- In a flight controller, a small sensor block floats between two circuit boards. This part goes between block and board, above and below.
- Block: 26 x 26 mm, 4 mm thick, about 10 g. Its outer faces are brass frames with a 20 x 17 mm window, so two of the side bars are 4.5 mm wide.
- Boards: 8 mm apart, the block midway, which leaves 2 mm on each side.
- A processor sits under the block's middle; a band 14 mm wide must stay free there.
- The block's flexible lead, 11 mm wide, leaves through the upper gap, over the middle of one of the frame's 3 mm side bars.
- It must hold the block by its two faces alone and keep it from touching anything hard.
- 2,400 a year, placed by hand.

The free band below the block and the lead above it rule out a full pad, so each side of the block gets two strips along its opposite edges. Each is 26 mm long, like the block, and 5 mm wide. That covers the 4.5 mm side bar of the frame and leaves 16 mm open between the strips.

Soft foam, 2 mm thick, fills the gap. Taped on both faces, it is the block's only support. How much vibration it keeps out depends on the foam's grade, and has to be tested with the 10 g block.

The strips are cut from sheet on a steel-rule die, many at a stroke. Corners of 0.5 mm radius suit the bent rule. All four are the same and have no top or bottom, so any strip fits any of the four places. But the block is square, so they can still be put on the wrong edges: they belong on the 4.5 mm bars, as on the 3 mm ones a strip would hang 2 mm over the window and, above the block, could lie in the lead's way.

The model, in CadQuery:

```python
"""Cushion."""

import cadquery as cq

SENSOR_W = 26
PAD_T = 2
PAD_W = 5

thickness = PAD_T

result = (
    cq.Workplane("XY")
    .rect(SENSOR_W, PAD_W)
    .extrude(thickness)
    .edges("|Z")
    .fillet(0.5)
)
```
